In a paste valve, a small rubber ring seals a needle that slides 0.5 mm. This part keeps the ring in its pocket and must come out from above with a simple tool when the ring wears.

All heights from the pocket's floor:
- Ring 2.5 × 1 mm in a 4.2 bore, which widens to 4.5 at 2.5.
- Needle 2.52 mm, on the axis.
- Thread in the aluminium housing: M5 × 0.5, from 3.5 to 8.
- At 8 the bore opens to 5.8 with a flat floor.
- A leak hole, 1.5 mm, crosses the bore at 11.5 and must stay open. The piston's stem comes down to 12.5.
- Paste pressure 6 bar. Tightening must not crush the ring.
- 3,600 a year.

Paste pushes on the ring with only 9 mm² × 0.6 = 5 N, so this is a question of fit and not of strength. I make a screwed gland in C360 brass, which cuts a clean M5 × 0.5 thread. It is turned, threaded, drilled and parted off in one chucking, and its slot is milled after.

A 5.6 mm head lands on the floor at 8. That stop, and not the fitter's hand, sets the nose at 1.5, so the 1 mm ring always has the same room. The nose is 4.1 mm and enters the 4.2 bore by 1 mm. With a 2.7 hole round the needle, the gaps are 0.05 outside and 0.09 inside, too narrow for the ring to creep into.

A relief under the head lets the thread run out. The head ends at 10, below the leak hole's edge at 10.75. A slot 1.5 wide and 1 deep takes a screwdriver.

CAD program (CadQuery, mm):

```python
"""Seal bush. z runs up the needle's axis; the pocket's floor is at z = -18.5."""

import cadquery as cq

STEM_BORE = 6
NEEDLE_HOLE = 2.7
SEAL_BORE = 4.2
BUSH_Z = (-17, -10.5, -8.5)
BUSH_THREAD = 5
BUSH_PITCH = 0.5
BUSH_THREAD_Z = (-14.2, -11.5)
BUSH_HEAD = 5.6
BUSH_SLOT = (1.5, 1)


def turned(profile):
    """Revolves (diameter, z) corners about z."""
    points = [(d / 2, z) for d, z in profile]
    return cq.Workplane("XZ").polyline(points).close().revolve(360, (0, 0), (0, 1))


def bush_profile():
    """From the nose up to the thread's relief."""
    nose, (start, end) = SEAL_BORE - 0.1, BUSH_THREAD_Z
    return [(nose, BUSH_Z[0]), (nose, start), (BUSH_THREAD, start + 0.45), (BUSH_THREAD, end)]


(low, shoulder, top), root = BUSH_Z, BUSH_THREAD - 1.5 * BUSH_PITCH
slot = cq.Workplane("XY", origin=(0, 0, top - BUSH_SLOT[1])).box(
    BUSH_SLOT[0], STEM_BORE, BUSH_SLOT[1], centered=(True, True, False)
)

# a screwed gland: holds the needle's ring in its pocket, and comes out with a screwdriver
bush = turned(
    [
        (NEEDLE_HOLE, low),
        *bush_profile(),
        (root, BUSH_THREAD_Z[1]),
        (root, shoulder),
        (BUSH_HEAD, shoulder),
        (BUSH_HEAD, top),
        (NEEDLE_HOLE, top),
    ]
).cut(slot)

result = bush
```
